Design the middle gear of a robot vacuum's wheel drive, two per robot and 1,000,000 a year, which turns on a fixed 2 mm steel pin in a greased, closed case in normal room humidity. Heights count from the case floor: its slow side drives a 47-tooth acetal wheel with teeth from 0.5 to 6.4 mm, and its fast side is driven by a 13-tooth acetal pinion from 6.3 to 11.4 mm, both of module 0.6 and 20°, 18 mm from the pin and 140° apart, with profile shifts of +0.3 on pinions and -0.3 on wheels; the stage ratio is 13:47 on both sides. The driven wheel turns at 88 rpm with 0.11 N m, and 0.6 N m at stall; the lid lies at 11.6 mm, the case wall 15.3 mm from the pin, and the driving gear's larger wheel comes within 6.1 mm of the pin between 2.2 and 6.3 mm. The driven wheel's shaft, 5.95 mm thick, runs on from 6.4 mm into the lid.

Two meshes at different heights call for a cluster: a 13-tooth pinion 6.8 mm long, topped by a 47-tooth wheel 4 mm wide. One injection moulding keeps both sets of teeth concentric and needs no joint between them.

PA6 runs against acetal on both sides, so unlike plastics meet. It swells in damp air, but a 2.1 mm bore on a 2 mm pin leaves room, and the pin doesn't depend on a tight fit.

At stall the pinion's teeth carry 0.6 / 0.0141 = 43 N. Over 5.9 mm of face, with a form factor of about 0.3, that is 43 / (5.9 x 0.6 x 0.3) = 40 MPa. This is close to what damp PA6 bears, so it is for short stalls only; rated load gives about 7 MPa.

The wheel is dished to a 1.6 mm web, which keeps the walls even and the teeth true. The pinion's tips reach 4.7 mm from the pin and pass the neighbouring wheel. The large wheel's tips reach 14.5 mm and pass the driven wheel's shaft with 18 - 14.5 - 3 = 0.5 mm to spare. At 11.2 mm long, the gear has 0.4 mm of end play.

The part in FreeCAD (millimetres):

```python
"""Wheel second gear. Z = 0 is the pinion's free end, 0.2 mm above the case floor when the end play is shared equally."""

import math
import FreeCAD as App
import Part
from FreeCAD import Vector


def polar(r, angle):
    return Vector(r * math.cos(math.radians(angle)), r * math.sin(math.radians(angle)), 0)


SHIFT, BACKLASH = 0.3, 0.06  # profile shift of pinions, thinning of each tooth
WHEEL_2 = (13, 47, 0.6)


def disc(d, start, end):
    return Part.makeCylinder(d / 2, abs(end - start), Vector(0, 0, min(start, end)))


def teeth(stage, which):
    """Involute outline of a stage's pinion (0) or wheel (1), 20 degrees, with a tooth on +X."""
    count, module, shift = stage[which], stage[2], (SHIFT, -SHIFT)[which]
    pressure, pitch = math.radians(20), count * module / 2
    base, root, tip = pitch * math.cos(pressure), pitch - (1.25 - shift) * module, pitch + (1 + shift) * module
    involute = lambda a: math.tan(a) - a
    thick = module * (math.pi / 2 + 2 * shift * math.tan(pressure)) - BACKLASH
    half = lambda r: math.degrees(thick / (2 * pitch) + involute(pressure) - involute(math.acos(min(base / r, 1))))
    foot = base if base > root + 0.05 else root
    flank = (foot, (foot + tip) / 2, tip)
    edges = []
    for at in (360 * k / count for k in range(count)):
        rising = [polar(r, at - half(r)) for r in flank]
        falling = [polar(r, at + half(r)) for r in reversed(flank)]
        if foot > root:
            edges.append(Part.LineSegment(polar(root, at - half(foot)), rising[0]).toShape())
        edges.append(Part.Arc(*rising).toShape())
        edges.append(Part.LineSegment(rising[-1], falling[0]).toShape())
        edges.append(Part.Arc(*falling).toShape())
        if foot > root:
            edges.append(Part.LineSegment(falling[-1], polar(root, at + half(foot))).toShape())
        edges.append(Part.LineSegment(polar(root, at + half(foot)), polar(root, at + 360 / count - half(foot))).toShape())
    return Part.Face(Part.Wire(edges))


def prism(face, start, end):
    return face.translated(Vector(0, 0, min(start, end))).extrude(Vector(0, 0, abs(end - start)))


def gear_wheel(stage, z0, z1, hub, web=1.6):
    """A toothed rim on a web, dished from the z0 side."""
    floor = z1 - math.copysign(web, z1 - z0)
    dish = disc((stage[1] - 3.1) * stage[2] - 3, z0, floor).cut(disc(hub, z0, floor))
    return prism(teeth(stage, 1), z0, z1).cut(dish)


p = gear_wheel(WHEEL_2, 10.8, 6.8, 5.4)
p = p.fuse(disc(5.4, 10.8, 11.2))
p = p.fuse(prism(teeth(WHEEL_2, 0), 6.8, 0))
p = p.cut(disc(2.1, 0, 12))

result = p
Part.show(result)
```
